This hub joins a rubber tyre to a driven axle on a small combat robot, and has to reach back over the bearing's housing. Distances run outward from the body's mounting face: the fixed housing has a 25 mm flange up to 3, screw heads within 12 mm of the axis up to 5, and a 14 mm nose up to 16.1; the axle has a shoulder at 16.3 and a hexagon, 4.95 mm across flats, from there to 19.35. The tyre has a 27.6 mm bore and lies from 10.5 to 19.5; a loose ring with a 26.2 mm bore presses on it from 18.0 outward, and a disc bears on the ring at 19.5. A landing puts 200 N on the tyre at 15, drive torque reaches 0.067 N m, and twenty hubs are needed a year.

To put the tyre over the bearing, the hub is a cup with its web at the outer end. Acetal turns cleanly from bar, and the hexagon is broached.

The web starts at 16.3 and is 3.05 mm thick. The tyre's load acts only 1.3 mm from its inner face, so it hardly bends the cup. How the hexagon's edges bear it needs a drop test. The bore is 23 mm, opened to 26.5 mm for the first 3.2 mm so that the housing's flange and screw heads clear.

The tyre's seat is 28 mm, which stretches the 27.6 mm bore. A flange, 31 mm across and 8 mm long, backs the tyre on the inside. Beyond the seat a 26 mm step centres the ring. Both the seat and the hub's end stop 0.15 mm short of ring and disc, so they press on the tyre and not on the hub.

CAD program (CadQuery, mm):

```python
"""Hub. z runs outward from its inner end, which lies 2.5 mm outside the body's mounting face.
Names that end in _Y are measured from the robot's middle plane, 29 mm inside that face."""

import math

import cadquery as cq

HUB_Y, HUB_D, HUB_FLANGE = 31.5, 31, 8
TYRE_W = 9
TYRE_Y = HUB_Y + HUB_FLANGE
SEAT_D = 28
STEP_D = 26
CUP_D, MOUTH_D, MOUTH_DEPTH, WEB_Y = 23, 26.5, 3.2, 45.3  # the hub is a cup over the bearing cap, closed by a web
RING_T = 1.5
RING_FLOAT = 0.15
RING_Y = TYRE_Y + TYRE_W - RING_T  # the ring lies flush in the tyre's wall
DISC_Y = RING_Y + RING_T
EDGE, HUB_EDGE = 0.3, 0.6
HEX = 5

HUB_L, SEAT_END, CUP_FLOOR = DISC_Y - RING_FLOAT - HUB_Y, RING_Y - RING_FLOAT - HUB_Y, WEB_Y - HUB_Y

hub = (
    cq.Workplane("XZ")
    .polyline([(MOUTH_D / 2, 0), (HUB_D / 2 - HUB_EDGE, 0), (HUB_D / 2, HUB_EDGE), (HUB_D / 2, HUB_FLANGE), (SEAT_D / 2, HUB_FLANGE),
               (SEAT_D / 2, SEAT_END - EDGE), (SEAT_D / 2 - EDGE, SEAT_END), (STEP_D / 2, SEAT_END), (STEP_D / 2, HUB_L - EDGE), (STEP_D / 2 - EDGE, HUB_L),
               (0, HUB_L), (0, CUP_FLOOR), (CUP_D / 2, CUP_FLOOR), (CUP_D / 2, MOUTH_DEPTH), (MOUTH_D / 2, MOUTH_DEPTH)])
    .close()
    .revolve(360, (0, 0, 0), (0, 1, 0))
)
hub = hub.cut(cq.Workplane("XY").polygon(6, HEX / math.cos(math.pi / 6)).extrude(HUB_L))

result = hub
```
